- Holds a centrifuge's lid shut, also without power. One per machine, 4,000 a year.
- Datum, in mm: the pivot, a 5 mm shoulder screw; x to the right, y up.
- Striker: comes down with the lid on the line x = 2.5. Its head is 8 across with a cone below and a flat shoulder on top, at y 31 when shut; the neck above is 3.5. The cone must be able to push the latch aside to the left.
- Solenoid: a 2 mm pin at (-27, 0), in a fork with a 2.8 mm slot, moves straight down by 3.1 to unlock. A spring returns it.
- Stop: top at (10.5, -4).
- Switch: button at (27.5, -4) with 1.5 travel, pressed only when the latch is home.
- Emergency rod: pushes up from below at x 17.5.
- Load: 120 N upward from the shoulder; it must not open the latch.
- Drops of sample or ethanol can fall on it.

Everything acts in one plane, so the latch is a flat blank, laser cut from 2 mm sheet. That fits the fork with 0.8 mm to spare. Stainless 304 has no plating that the striker could wear off, and stands the drops.

The hook laps the shoulder by 2 mm and clears it by 0.1 mm, so that it can swing in. The middle of the overlap lies 0.5 mm left of the pivot, so a pull there turns the hook further shut; at its very tip, friction has to hold it. The hook's neck is about 6.9 mm wide and carries the most: 120 × 7.5 / (2 × 6.9² / 6) + 120 / (2 × 6.9) = 65 MPa.

The solenoid's arm has a slot, 3.2 × 2.2 mm, because its end moves on an arc and the pin in a straight line.

The tail serves stop, rod and switch with one straight underside. As the hook opens by 6.5°, the tail rises 3.1 mm at the switch, twice the button's travel. The pivot hole is reamed to 5.1 mm.

The part in CadQuery (millimetres):

```python
"""Latch. A hook above its pivot, an arm for the solenoid, and a tail for the stop, the emergency rod and the switch."""

import cadquery as cq

SHEET_T = 2
STRIKER_NECK = 3.5
STRIKER_TIP = 91
CATCH = 97
HOOK_PLAY = 0.1
PIVOT = (-2.5, 66)
PIVOT_D = 5
ARM = 27
TAIL_LOW = 62
BUTTONS = ((1.2, STRIKER_TIP), (25, TAIL_LOW))

reach, tooth = CATCH + HOOK_PLAY - PIVOT[1], -STRIKER_NECK / 2 - 0.2 - PIVOT[0]
tail, low = BUTTONS[1][0] + 4 - PIVOT[0], TAIL_LOW - PIVOT[1]
part = (
    cq.Workplane("XY")
    .polyline([(-ARM - 4, -3.5), (-7, -3.5), (-4, -6.5), (4, -6.5), (6.5, low), (tail, low), (tail, 1), (6.5, 3), (-4.5, 7.5), (-4.5, reach),
               (tooth, reach), (tooth, reach + 1.5), (-4.5, reach + 6.5), (-11, reach + 6.5), (-13, 3.5), (-ARM - 4, 3.5)])
    .close()
    .extrude(SHEET_T)
    .edges("|Z")
    .filter(lambda e: e.Center().y < reach - 1 or e.Center().x < -10)
    .fillet(1.5)
    .pushPoints([(0, 0)])
    .circle(PIVOT_D / 2 + 0.05)
    .cutThruAll()
    .pushPoints([(-ARM, 0)])
    .slot2D(3.2, 2.2)
    .cutThruAll()
)

result = part
```
